Both sides of a small robot's forearm are open for assembly and need closing against dust and splashes, with 1,200 covers a year for 600 arms. The flat casting face is rounded at R44 about the wrist axis and at R26 about two points 113 mm behind it and 23 mm to either side; M3 threads lie 16, 56 and 115 mm behind the axis, at 41, 42.7 and 45.2 mm to each side, and a 1.5 mm foam gasket on the rim must be squeezed to 1 mm. On one side a shaft end stands 19 mm out of the face on the wrist axis, with a belt behind it, and on the other a moving harness rises 27 mm, 17 mm behind the axis; the cover carries no load beyond handling.

The outline is symmetrical about the forearm's length, so one cover fits either side and one tool makes all 1,200. That volume carries a simple two-plate tool. ABS with a nominal 2.5 mm wall is tough enough for handling.

The harness sets the height. The cover is 33 mm high, so its inside lies about 31.5 mm from the casting, some 4 mm clear of the wires. From a 10.5 mm skirt, facets lean in to a smaller flat crown, which also lets the part leave the mould.

Each screw sits in a pocket that opens out through the side, so no slide is needed and a driver reaches it straight. Its seat is 4 mm above the rim. Beneath it a 5.8 mm foot projects 1 mm and stands on the casting: the foot, not the screw's torque, sets the gasket's squeeze.

The part in CadQuery (millimetres):

```python
"""Forearm cover."""

import math
import cadquery as cq

DRAFT = math.tan(math.radians(1.1))
GASKET_GAP = 1
CLEAR = {3: 3.4, 4: 4.5, 5: 5.5, 8: 9}
HEAD = {3: (5.5, 2.5), 4: (7, 3), 5: (8.5, 4), 8: (13, 6)}      # ISO 4762: head diameter, key
FORE_SIDE = [(0, 0, 44), (113, -23, 26), (113, 23, 26)]
FORE_CROWN = [(-19, 13, 7), (-19, -13, 7), (38, 109, 140), (115, -15, 6), (115, 15, 6), (38, -109, 140)]
FORE_SCREWS = [(x, side * y) for x, y in ((16, 41), (56, 42.7), (115, 45.2)) for side in (-1, 1)]
FORE_COVER_H, FORE_SKIRT = 33, 10.5
COVER_WALL = 2.5
COVER_SEAT = 4
COVER_FOOT = {3: 5.8, 4: 7.2}                   # a foot under each screw stands on the casting and sets the gasket's squeeze


def arcs(circles, inset=0):
    """The arcs of an outline: centre, signed radius, and the outward directions at start and end."""
    full = [(complex(x, y), r) for x, y, r in circles]
    ways = []
    for (a, ra), (b, rb) in zip(full, full[1:] + full[:1]):
        lean = (ra - rb) / abs(b - a)
        ways.append((b - a) / abs(b - a) * complex(lean, -math.sqrt(1 - lean ** 2)))
    return [(centre, r - inset, ways[k - 1], ways[k]) for k, (centre, r) in enumerate(full)]


def outline_edges(circles, inset=0):
    edges, bends = [], arcs(circles, inset)
    for (centre, r, start, end), (onward, onward_r, *_) in zip(bends, bends[1:] + bends[:1]):
        half = (end / start) ** 0.5
        half *= 1 if half.imag * r > 0 else -1
        a, m, b, c = [cq.Vector(p.real, p.imag, 0) for p in (centre + r * start, centre + r * start * half, centre + r * end, onward + onward_r * end)]
        edges.append(cq.Edge.makeThreePointArc(a, m, b))
        if (c - b).Length > 1e-4:
            edges.append(cq.Edge.makeLine(b, c))
    return edges


def outline(circles, inset=0):
    return cq.Wire.assembleEdges(outline_edges(circles, inset))


def split(edge, *breaks):
    """The pieces of a line or an arc between fractions of its length."""
    at = edge.positionAt
    spans = list(zip(breaks, breaks[1:]))
    if edge.geomType() == "LINE":
        return [cq.Edge.makeLine(at(a), at(b)) for a, b in spans]
    return [cq.Edge.makeThreePointArc(at(a), at((a + b) / 2), at(b)) for a, b in spans]


def raised(wire, z):
    return wire.moved(cq.Location(cq.Vector(0, 0, z)))


def stepped(circles, levels):
    """A solid over an outline, through levels of (height, inset)."""
    return cq.Solid.makeLoft([raised(outline(circles, inset), h) for h, inset in levels], True)


def outward(circles, x, y):
    """The direction from a point inside a convex outline to the nearest place on it."""
    point, bends = complex(x, y), arcs(circles)
    ways = [way for centre, _, _, end in bends for way in (end, (point - centre) / abs(point - centre))]
    return min(ways, key=lambda way: max(r + ((centre - point) * way.conjugate()).real for centre, r, *_ in bends))


def ears(circles, screws, r, reach=8):
    """For each screw at a rim, an outline that runs from round the screw out through the rim."""
    shapes = []
    for x, y in screws:
        out = outward(circles, x, y) * reach
        shapes.append([(x, y, r), (x + out.real, y + out.imag, r + 0.5)])
    return shapes


def forearm_cover_form(wall=0):
    def rim(inset):
        """The rim, broken where the facets meet it."""
        nose, lower, *back, upper = outline_edges(FORE_SIDE, inset)
        first, *rest = split(nose, 0, 0.32, 0.38, 0.62, 0.68, 1)
        return cq.Wire.assembleEdges([*rest, *split(lower, 0, 0.85, 1), *back, *split(upper, 0, 0.15, 1), first])

    skirt = [(-1, wall), (FORE_SKIRT - 2, wall + 0.2), (FORE_SKIRT - 0.2, wall + 1.1)] if wall else [(0, 0), (FORE_SKIRT, 0.25)]
    crown = [(FORE_COVER_H - wall - drop, wall / 2 + inset) for drop, inset in ((1.4, -1), (0, 1.8))]
    return cq.Solid.makeLoft([*[raised(rim(inset), h) for h, inset in skirt],
                              *[raised(outline(FORE_CROWN, inset), h) for h, inset in crown]], True)


def cover(form, rim, screws, d):
    """Outside with the screw pockets and feet, less the room inside and the screw holes."""
    r, high = HEAD[d][0] / 2 + 0.5, 40
    pockets = [stepped(ear, [(COVER_SEAT, 0), (high, -1)]) for ear in ears(rim, screws, r)]
    bulges = [stepped(ear, [(-2, 0), (high, -1.1)]) for ear in ears(rim, screws, r + 2)]
    feet = (
        cq.Workplane("XY", origin=(0, 0, -GASKET_GAP))
        .pushPoints(screws)
        .circle(COVER_FOOT[d] / 2)
        .extrude(GASKET_GAP)
    )
    depth = COVER_SEAT + GASKET_GAP + 1
    holes = [
        cq.Solid.makeCone(CLEAR[d] / 2, CLEAR[d] / 2 + depth * DRAFT / 2, depth, cq.Vector(x, y, -GASKET_GAP - 1), cq.Vector(0, 0, 1))
        for x, y in screws
    ]
    room = form(COVER_WALL).cut(*bulges)
    return (
        cq.Workplane(obj=form().cut(*pockets))
        .union(feet)
        .cut(cq.Workplane(obj=room))
        .cut(cq.Compound.makeCompound(holes))
    )


result = cover(forearm_cover_form, FORE_SIDE, FORE_SCREWS, 3)
```
